A tapered pin under the plate of a hand-swung indexing table must run against this jaw at each station, and pass freely once the jaw is drawn down; 200 a year, in dry halls. In mm, with y from the stopped pin's axis along its travel and z from the bench, the pin has 7° a side, Ø10.6 at z 41 and its end at z 37; the jaw runs in a guide 14 wide with R2 corners, which backs it at y 17 up to z 31, against a pawl at y -7, under the plate at z 42 and over a cover at z 3.5. A lever pulls it down 4.8 by a Ø5 pin at y 0, z 22.5, a Ø9 spring at y 9 (z 1.5 to 23.5) lifts it, and blows of 10.3 kN strike it at z 39.4, while it must hold the pawl fast.

Travel sets the heights. The top at z 41 overlaps the pin by 4 mm; drawn down 4.8 mm it clears the pin by 0.8 mm, and the foot, at z 9, stays 0.7 mm above the cover.

The jaw is milled from 31CrMoV9, nitrided and ground, for a hard face on a tough core. It is L-shaped: the upper part stands ahead of the pin, and the foot reaches under the pin to the pawl. A blow tips the jaw over the guide's top edge, and the foot then clamps the pawl with 10.3 × 8.4 / 22 = 3.9 kN. At that edge the section is 12.3 mm deep and bends with 10,300 × 8.4 / 334 = 260 MPa. An R3.5 mm root joins it to the foot.

The cradle follows the pin's 7° taper with 0.3 mm more radius, so the pin bears in its middle and not on the cradle's two edges.

CAD program (CadQuery, mm):

```python
"""Stop jaw."""

import math
import cadquery as cq

EDGE = 0.5
SMALL_EDGE = 0.25
RUN_PLAY = 0.04
LIGHT_PRESS = 0.01  # small pins, whose m6 adds up to as much again
HEIGHT = 62
PLATE_H = 20
PLATE_Z = HEIGHT - PLATE_H
PIN_D, PIN_TIP_Z, PIN_TAPER_L, WEDGE_ANGLE = 11, 37, 5.5, 7  # the taper begins inside the plate's bore, and so spares the edge of its mouth
CARRIER_Z = 0.5
COVER_T = 3
COVER_TOP_Z = CARRIER_Z + COVER_T
SLIDER_W = 14
SLIDER_ROOT_R = 3.5
SLIDER_BACK_EDGE = 2.2
FACE_Y, CRADLE_Z, CRADLE_EASE = 4.7, 35.5, 0.3  # the cradle has so much more radius than the pin
JAW_FROM, JAW_TO, JAW_Z, JAW_TOP_Z, JAW_STEP_Z, JAW_STEP_BEVEL, JAW_BACK_BEVEL, JAW_SPRING_Y = -7, 17, 9, 41, 26.5, 1, 5, 9
CROSS_PIN_D = 5
CROSS_PIN_Z = 22.5
JAW_SPRING_D, JAW_SPRING_FITTED = 9, 22
SPRING_PLAY, SPRING_SEAT_DEPTH = 0.6, 2
SPRING_Z = COVER_TOP_Z - SPRING_SEAT_DEPTH
SLIDER_X = (SLIDER_W - RUN_PLAY) / 2
POCKET_D, POCKET_FLOOR_Z = JAW_SPRING_D + SPRING_PLAY, SPRING_Z + JAW_SPRING_FITTED


def tan(angle):
    return math.tan(math.radians(angle))


def pin_radius(z):
    """Radius of an index pin's taper at the height z."""
    return PIN_D / 2 - (PIN_TIP_Z + PIN_TAPER_L - z) * tan(WEDGE_ANGLE)


# Stands in the pins' way until the lever pulls it down; under a blow its foot clamps the pawl, which so can't wedge the strain in
jaw = (
    cq.Workplane("YZ", origin=(-SLIDER_X, 0, 0))
    .moveTo(JAW_FROM, JAW_Z)
    .lineTo(JAW_TO, JAW_Z)
    .lineTo(JAW_TO, JAW_TOP_Z - JAW_BACK_BEVEL)
    .lineTo(JAW_TO - JAW_BACK_BEVEL, JAW_TOP_Z)
    .lineTo(FACE_Y, JAW_TOP_Z)
    .lineTo(FACE_Y, JAW_STEP_Z + SLIDER_ROOT_R)
    .tangentArcPoint((-SLIDER_ROOT_R, -SLIDER_ROOT_R))
    .lineTo(JAW_FROM + JAW_STEP_BEVEL, JAW_STEP_Z)
    .lineTo(JAW_FROM, JAW_STEP_Z - JAW_STEP_BEVEL)
    .close()
    .extrude(2 * SLIDER_X)
    .faces("|X").edges("not <Z").chamfer(EDGE)
)

# Chamfers that clear the guide's corners
corners = (
    cq.Workplane("XY")
    .pushPoints([(-SLIDER_X, JAW_TO), (SLIDER_X, JAW_TO)])
    .polygon(4, 2 * SLIDER_BACK_EDGE)
    .extrude(PLATE_Z)
)

# The pin's cradle
cradle = cq.Solid.makeCone(
    pin_radius(CRADLE_Z) + CRADLE_EASE,
    pin_radius(PLATE_Z) + CRADLE_EASE,
    PLATE_Z - CRADLE_Z,
    pnt=cq.Vector(0, -CRADLE_EASE, CRADLE_Z),
)
jaw = jaw.cut(corners).cut(cq.Workplane(obj=cradle))

# The cross pin's hole, drilled from both sides
cross_d = CROSS_PIN_D - LIGHT_PRESS
for side in ("<X", ">X"):
    jaw = (
        jaw.faces(side)
        .workplane(origin=(0, 0, CROSS_PIN_Z))
        .cskHole(cross_d, cross_d + 2 * SMALL_EDGE, 90, depth=SLIDER_X)
    )

# The spring's pocket
jaw = (
    jaw.faces("<Z")
    .workplane(origin=(0, JAW_SPRING_Y, JAW_Z))
    .cskHole(POCKET_D, POCKET_D + 2 * SMALL_EDGE, 90, depth=POCKET_FLOOR_Z - JAW_Z)
    .edges(cq.selectors.NearestToPointSelector((0, JAW_SPRING_Y, POCKET_FLOOR_Z)))
    .fillet(EDGE)
)

result = jaw
```
